An emergency stop station must sit within reach on each side of a machine, on the upright back of a steel oil tank. This part holds one station.

- The station is a box, 68 × 68 mm and 53 mm deep. Its button looks sideways, parallel to the tank's back.
- Its middle lies 44 mm out from the tank, which keeps 10 mm free between box and tank.
- It has four holes for M4 screws, 40 mm apart outward from the tank and 54 mm apart in height. M4 × 16 screws go in from the button's side, through a 10 mm thick floor.
- A hard blow on the button: allow 500 N.
- No loose nuts behind it; the station is changed from the button's side.
- Rain, dust and vibration. 120 a year.

A flat tab standing square on the tank's back is enough. It measures 78 × 68 mm: 78 reaches from the tank to the box's outer edge, and 68 backs its full height.

The blow sets the thickness. 500 N at 44 mm is 22 Nm at the root, and 68 × 4.76 mm plate then sees 86 MPa. Mild steel S235 stands that and welds well to a tank. A 3 mm plate would come to 216 MPa, too near its yield.

The same 4.76 mm takes nearly seven turns of M4 thread, so the screws need no nuts. They pass the 10 mm floor and reach 6 mm further, right through the thread. Two screws on a diagonal hold the box against turning, so I tap only those two holes. The outline is laser cut, and the outer corners have a 5 mm radius so they do not catch sleeves.

CAD program (build123d, mm):

```python
"""Stop bracket."""

from build123d import *

T5 = 4.76
STOP_BOX = (68, 68, 53)
STOP_SCREWS = (40, 54)
STOP_BOX_Y = 44


def outline(corners, lobes=(), blend=0):
    """A sketch through corners (x, y) or (x, y, radius), with round lobes (x, y, radius) blended in."""
    with BuildSketch() as sketch:
        turn = sum(a[0] * b[1] - a[1] * b[0] for a, b in zip(corners, [*corners[1:], corners[0]]))
        Polygon(*[tuple(c[:2]) for c in (corners if turn > 0 else corners[::-1])], align=None)
        for x, y, *radius in corners:
            if radius:
                fillet(sketch.vertices().sort_by_distance((x, y, 0))[0], radius[0])
        plain = [Vector(v) for v in sketch.vertices()]
        for x, y, radius in lobes:
            with Locations((x, y)):
                Circle(radius)
        if blend:
            crossings = [v for v in sketch.vertices() if all((Vector(v) - p).length > 0.01 for p in plain)]
            fillet([v for v in crossings if sum(e.geom_type == GeomType.LINE and e.distance_to(v) < 0.001 for e in sketch.edges()) == 1], blend)
    return sketch.sketch


def stop_screws():
    return [(STOP_BOX_Y + way * STOP_SCREWS[0] / 2, way * STOP_SCREWS[1] / 2) for way in (1, -1)]


half = STOP_BOX[1] / 2
with BuildPart() as bracket:
    extrude(outline([(0, -half), (STOP_BOX_Y + half, -half, 5), (STOP_BOX_Y + half, half, 5), (0, half)]), T5 / 2, both=True)
    with Locations(*stop_screws()):
        Hole(2)  # M4

result = bracket.part
```
